This plate carries the main switch in the side of a round floor robot. The switch is a bought rocker with a cut-out of 13.5 × 8.5 mm for panels of 0.8 to 2 mm; its rim is 15 × 10.5 mm, and the rocker rises nearly 4 mm above the panel. The plate fills a notch in the robot's skirt, whose outside lies at a radius of 168.9 mm and its inside at 165.9 mm. Measured from the switch's centre, the notch ends 10.2 mm above, where it is 24.4 mm wide; its sides spread by 3° each on the way down to a ledge 10 mm below. Two upright ribs stand behind, 11 mm to either side, with their faces at a radius of 161.4 mm. A thumb pushes with about 10 N. Yearly need: 50,000, fitted without adjustment.

The plate must hold the switch, close the notch and take a thumb's push. I let the skirt and the ribs trap it, so that it needs no screws.

Its base is 29 × 20 mm, wider than the notch, and its back rests on the ribs when the switch is pressed. Two low ridges, 3.6 mm above the back, stop just short of the skirt's inside and keep the plate from coming out. The base is 1.8 mm thick, within the switch's 2 mm limit.

A frame fills the notch with about 0.3 mm at each side. At its front it widens from 23.8 to 25.9 mm toward the foot, as the notch does. It stands 6.8 mm above the back, nearly flush with the skirt. The pocket inside is 5 mm deep, so the rocker stays below the edge and isn't knocked by furniture. Moulded ABS suits these walls, which run from 1.4 mm at the frame's front edge to 1.8 mm in the base. Where the ridges join the frame it is up to 3.2 mm thick, so a slight sink may show inside the pocket.

The model, in CadQuery:

```python
"""Switch plate. The origin is at the switch's centre, on the plate's back, which lies at a radius of 161.6 mm in the robot; y points up and z outward."""

import math
import cadquery as cq

DRAFT = 1.0
SHUT_OFF = 3  # the lean of an opening's edge, along which the halves of its mould shut on each other
SWITCH_PLATE = (24, 20)


def around(points):
    """A symmetric outline from its right half, listed from the foot up."""
    return [*points, *[(-x, y) for x, y in reversed(points) if x]]


def lean(height, draft):
    return height * math.tan(math.radians(draft))


ROCKER_SWITCH_CUT_L = 13.5  # cut-out length
ROCKER_SWITCH_CUT_W = 8.5  # cut-out width

w, h = SWITCH_PLATE
frame = around([(w / 2 + lean(h, SHUT_OFF), -h / 2), (w / 2, h / 2)])  # follows the notch in the skirt
inside = [(x - math.copysign(1.6, x), y - math.copysign(1.6, y)) for x, y in frame]
pocket = cq.Sketch().polygon([*inside, inside[0]]).vertices().fillet(1)

plate = cq.Workplane("XY").rect(w + 5, h).extrude(1.8, taper=DRAFT)
plate = plate.union(cq.Workplane("XY").polyline(frame).close().extrude(6.8, taper=DRAFT))
plate = plate.cut(
    cq.Workplane("XY").workplane(offset=6.8).placeSketch(pocket).extrude(-5, taper=DRAFT)
)

# the inside corners at the pocket's floor
plate = plate.edges(
    cq.selectors.BoxSelector((-w / 2, 1 - h / 2, 1.7), (w / 2, h / 2 - 1, 1.9))
).fillet(0.8)

ribs = (
    cq.Workplane("XY")
    .workplane(offset=1.8)
    .pushPoints([(-w / 2 - 0.6, 0), (w / 2 + 0.6, 0)])
    .rect(2, h - 2)
    .extrude(1.8, taper=DRAFT)
)
plate = plate.union(ribs)

# cut-out of a 15 x 10.5 rocker switch
plate = plate.cut(
    cq.Workplane("XY").rect(ROCKER_SWITCH_CUT_L + 0.2, ROCKER_SWITCH_CUT_W).extrude(1.8)
)

result = plate
```
